A corkscrew's two nested levers and its handle all turn on this one pivot.

Measured from the handle's mid-plane, the same on both sides, in mm:
- Handle: out to 2.5, hole 3.1.
- Wave washer, bore 3.2: sits in a gap of 0.6, to give friction. Its waves press in any gap under 0.9.
- Inner lever's ear: 1.2 thick, hole 3.2, out to 4.3.
- Outer lever's ear: 1.2 thick, hole 4.2. It must stay free under a light finger.
- On one side the outer ear runs on a separate flanged bush: 4 outside, 1.5 long plus a 0.3 flange 5 across, bore 2.1. On the other side it runs on this part.
- The levers' outer faces are at 7.4, and nothing may stand beyond them.

Load: 350 N, shared by the two ears of one lever at a time. It is fitted last, from one side. It gets wet. 100,000 a year.

Closing a plain rivet would squeeze everything on it, and here one pair of ears needs a set friction and the other none. So the closing force must end on the rivet itself.

The 3 mm shank is 8.6 mm long, between a collar and a shoulder at 4.3 mm each side. These fix the washers' gaps. The collar is 4 mm across and 1.5 mm long, a journal for one outer ear with 0.3 mm of end play, and has a 5 mm rim. Beyond the shoulder a 2 mm tenon takes the bush. It is spun over into a dome that clamps the bush on the shoulder and touches no ear. Domes of 3.7 mm finish both ends, 6.8 mm out.

It is stainless 304, headed from wire, because the tenon must form cold. The outer ears are the hard case: 175 N at 5.05 mm bends the shank to 170 MPa if the handle bears at its faces, and 220 at the middle of its plates. Soft 304 yields at about 205, so a proof load must settle it.

The part in CadQuery (millimetres):

```python
"""Lever rivet."""

import math

import cadquery as cq

LINER_T = 1.5
CORE_T = 2
STACK = CORE_T / 2 + LINER_T
LEVER_RIVET_D = 3
DOME_D, DOME_H, BRIM_D, BRIM_H = 3.7, 0.7, 5, 0.3
SHEET = 1.2
SIDE_PLAY = 0.3  # between the two levers
WASHER_GAP = 0.6
BUSH_D, BUSH_L, TENON_D = 4, SHEET + SIDE_PLAY, 2
SHOULDER_Z = STACK + WASHER_GAP + SHEET


def rivet(side, head_h):
    """The side is a line of (radius, z) from the rim of the lower dome to that of the upper one."""
    rim_r = side[0][0]
    bottom, peak = side[0][1] - head_h, side[-1][1] + head_h
    dome_r = (rim_r**2 + head_h**2) / (2 * head_h)
    half_angle = math.atan2(head_h, rim_r)
    mid_r, mid_drop = dome_r * math.sin(half_angle), dome_r * (1 - math.cos(half_angle))
    return (
        cq.Workplane("XZ")
        .moveTo(0, bottom)
        .threePointArc((mid_r, bottom + mid_drop), side[0])
        .polyline(side[1:], includeCurrent=True)
        .threePointArc((mid_r, peak - mid_drop), (0, peak))
        .close()
        .revolve(360, (0, 0, 0), (0, 1, 0))
    )


brim, top = SHOULDER_Z + BUSH_L, SHOULDER_Z + BUSH_L + BRIM_H
steps = [(BRIM_D, -top, -brim), (BUSH_D, -brim, -SHOULDER_Z), (LEVER_RIVET_D, -SHOULDER_Z, SHOULDER_Z), (TENON_D, SHOULDER_Z, top)]

result = rivet([(DOME_D / 2, -top), *((d / 2, z) for d, *ends in steps for z in ends), (DOME_D / 2, top)], DOME_H)
```
